A robot hand wraps its fingers round an object and presses it against a flat plate below the knuckles. This part gives that plate grip. Coordinates are (x, z) on the plate, in mm.

- The plate's top edge is stepped: (-49.5, 164.7) to (-31.6, 168.2), (-32.8, 175.5) to (-13.9, 177.9), (-12.8, 181.9) to (6.2, 183.4), (7.2, 186.2) to (24.8, 186.8). Its right edge is x 31.5 up to z 172. Its left edge slants from (-49.5, 164.7) to (-46.9, 151.5).
- A cover's edge crosses below, from (-48.5, 148.5) to (33.5, 151).
- M2 threaded inserts, set in 3 mm holes, end in the face at (-45, 155.9), (-35.2, 157.8), (-28.1, 166.5), (-18.2, 167.8), (-8.5, 172.7), (1.5, 173.5), (11.2, 176.8), (21.2, 177.2) and (25, 157.5). They must stay uncovered.
- Each finger presses with 2 N when open to about 10 N when closed, and three times that at motor stall.
- Indoor use, 100 a year.

A flat face under such light loads needs friction and a little give, so 1 mm NBR sheet is enough. The outline is all that varies, and a laser cuts it without a tool.

The edge follows the plate's steps 0.5 mm inside them, so that no rubber overhangs where a finger could peel it. The bottom edge lies at z 152, at least 1 mm above the cover.

Eight holes of 4 mm leave the inserts open. At 3 mm they would be only as wide as the holes in the plate, and would cover the rims of the inserts' knurls, and more if the pad is glued on a little off its place. The 0.5 mm added all round clears the rims with a little to spare for the gluing, and leaves at least 1.3 mm of rubber between a hole and the pad's edge. The ninth insert, at x -45, is too near the side for a sound rim, so the pad's left edge slants past it with about 1 mm to spare. The corners are rounded, 3 mm at the large one and 0.5 to 1 mm elsewhere.

The part in FreeCAD (millimetres):

```python
"""Palm pad. The rubber face that the fingers press things against. Its X and Y are the plate's x and z, and its Z points away from the plate. It leaves the screws in view."""

import math
import FreeCAD as App
import Part
from FreeCAD import Vector

INSERT_M2 = (3, 3)
LONG, SHORT = (26.5, 22.5), (22.5, 19)  # middle segment and tip: index to ring finger, little finger
KNUCKLE_Y = 9
FINGERS = {"little": (-43.8, 176, 11, 75, SHORT, "back"), "ring": (-25.5, 186.5, 7, 76, LONG, "front"),
           "middle": (-5, 192.5, 4.5, 75, LONG, "back"), "index": (15.5, 196.5, 2, 72, LONG, "front")}
STATION_TOP = -10
STATION_FOOT = -23.5
STATION_SCREWS = [(-5, -19.5), (5, -19.5)]
CHEEK_X, CHEEK_T, CHEEK_TOP = 29.1, 2.4, 172
PALM_PAD_T = 1
PALM_PAD_FOOT = 152
PALM_PAD_EDGE = 0.5
PALM_PAD_ROOM = 0.5  # all round an insert's hole: clears the knurl's rim, and lets the pad lie a little off its place
PLATE_SCREWS = [(-38, 112), (-6, 120), (25, 157.5)]


def station_frame(name):
    x, z, fan = FINGERS[name][:3]
    return App.Placement(Vector(x, KNUCKLE_Y, z), App.Rotation(Vector(0, 1, 0), -fan))


def outline(points):
    """A face through corners; a third number rounds the corner."""
    marks = []
    for a, b, c in zip(points[-1:] + points, points, points[1:] + points[:1]):
        p, r = Vector(b[0], b[1], 0), b[2]
        u = (Vector(a[0], a[1], 0) - p).normalize()
        v = (Vector(c[0], c[1], 0) - p).normalize()
        half = u.getAngle(v) / 2
        middle = (u + v).normalize()
        marks.append((p + u * (r / math.tan(half)), p + middle * (r / math.sin(half) - r), p + v * (r / math.tan(half))))
    edges = []
    for mark, following in zip(marks, marks[1:] + marks[:1]):
        edges.append(Part.Arc(*mark).toShape())
        edges.append(Part.LineSegment(mark[-1], following[0]).toShape())
    return Part.Face(Part.Wire(edges))


def plate_steps(inset=0):
    """The knuckle plate's stepped top edge, from the index to the little finger."""
    steps = []
    for name, (a, b) in zip(FINGERS, ((-7.7, 10.5), (-8.6, 10.5), (-8.6, 10.5), (-8.6, 9))):
        steps += [station_frame(name).multVec(Vector(x, 0, STATION_TOP - inset)) for x in (a + inset, b + inset * (-1 if name == "index" else 1))]
    return [(p.x, p.z) for p in reversed(steps)]


right, little = CHEEK_X + CHEEK_T - PALM_PAD_EDGE, station_frame("little")
left = [little.multVec(Vector(-2.5, 0, z)) for z in (STATION_TOP - PALM_PAD_EDGE, STATION_FOOT)]
screws = [station_frame(name).multVec(Vector(x, 0, z)) for name in FINGERS for x, z in STATION_SCREWS][1:]

face = outline([(left[1].x, PALM_PAD_FOOT, 1), (right, PALM_PAD_FOOT, 1), (right, CHEEK_TOP, 3), *((x, z, 0.5) for x, z in plate_steps(PALM_PAD_EDGE)[:-1]), (left[0].x, left[0].z, 1)])
pad = face.extrude(Vector(0, 0, PALM_PAD_T))
holes = [Part.makeCylinder(INSERT_M2[0] / 2 + PALM_PAD_ROOM, PALM_PAD_T + 2, Vector(x, y, -1))
         for x, y in [(p.x, p.z) for p in screws] + PLATE_SCREWS[-1:]]

result = pad.cut(holes)
Part.show(result)
```
